An 11.5 kg unmanned helicopter lands on two skids at up to 1 m/s, on grass or concrete, and must not end up standing crooked. Design one skid; the same piece has to fit left and right.

Datum: the mast axis at ground level, x forward, y outward, z up. The chassis offers two half-round seats of 14.1 mm diameter, each closed by a cap that pinches over 34 mm of length. The rear seat's axis passes through (−126, 54, 283), the front one's through (205, 54, 283). Going down 276 mm, both axes run 159 mm outward; the rear one also runs 41 mm aft and the front one 67 mm forward. The seats' floors, against which the skid stops, lie 24 mm above the rear point and 3 mm below the front one, measured along the axes.

Wet grass and grit are normal. 200 a year.

The craft brings ½ x 11.5 x 1² = 5.8 J to the ground, and the skids must store it and give it back. What counts is strength squared over stiffness. A 6061 tube of the same section would store only a fifth of what 42CrMo4 does at 38 HRC, which springs back from about 1,050 MPa. I estimate 690 MPa in the rear legs, still to be tested by dropping.

The seats call for 14 mm tube; a 1 mm wall keeps it light. Runner and both legs are one length. The two seat axes lie in one plane, so the tube needs only two bends of 60 mm radius without being turned between them, and the same loop fits either side. The bends leave 297 mm of straight runner on the ground.

The legs stay straight and undrilled through the caps, so no hole weakens them. The tube is bent soft, then hardened and tempered in a jig that holds its shape, and nickel-plated against wet grass. Within four hours of plating it is baked at about 200 °C, to drive out the hydrogen that could crack steel this hard.

The part in build123d (millimetres):

```python
"""Skid, laid flat: x runs forward from the mast, y up the slope of the legs; y = z = 0 is the runner's centre line, which on the craft lies 213 outward of the mast and 7 above the ground."""

import math
from build123d import *

SKID_D = 14
SKID_BEND = 60
SKID_SPLAY = 30
SKID_WALL = 1
SKID_CORNERS, LEG_X, LEG_Z, LEG_ENDS = (-167, 272), (-126, 205), 283, (24, -3)  # rear and front leg: x at the ground, x at LEG_Z, and how far it runs on from there
LEG_RISE = LEG_Z - SKID_D / 2
SKID_LEG = LEG_RISE / math.cos(math.radians(SKID_SPLAY))
CUT = Mode.SUBTRACT


def skid_line():
    """The corners of the tube's centre line."""
    (a, b), (p, q) = [Vector(x, 0) for x in SKID_CORNERS], [Vector(x, SKID_LEG) for x in LEG_X]
    return [p + (p - a).normalized() * LEG_ENDS[0], a, b, q + (q - b).normalized() * LEG_ENDS[1]]


with BuildPart() as skid:
    with BuildLine() as path:
        FilletPolyline(*skid_line(), radius=SKID_BEND)
    with BuildSketch(Plane(skid_line()[0], z_dir=skid_line()[1] - skid_line()[0])):
        Circle(SKID_D / 2)
        Circle(SKID_D / 2 - SKID_WALL, mode=CUT)
    sweep(path=path.line)

result = skid.part
```
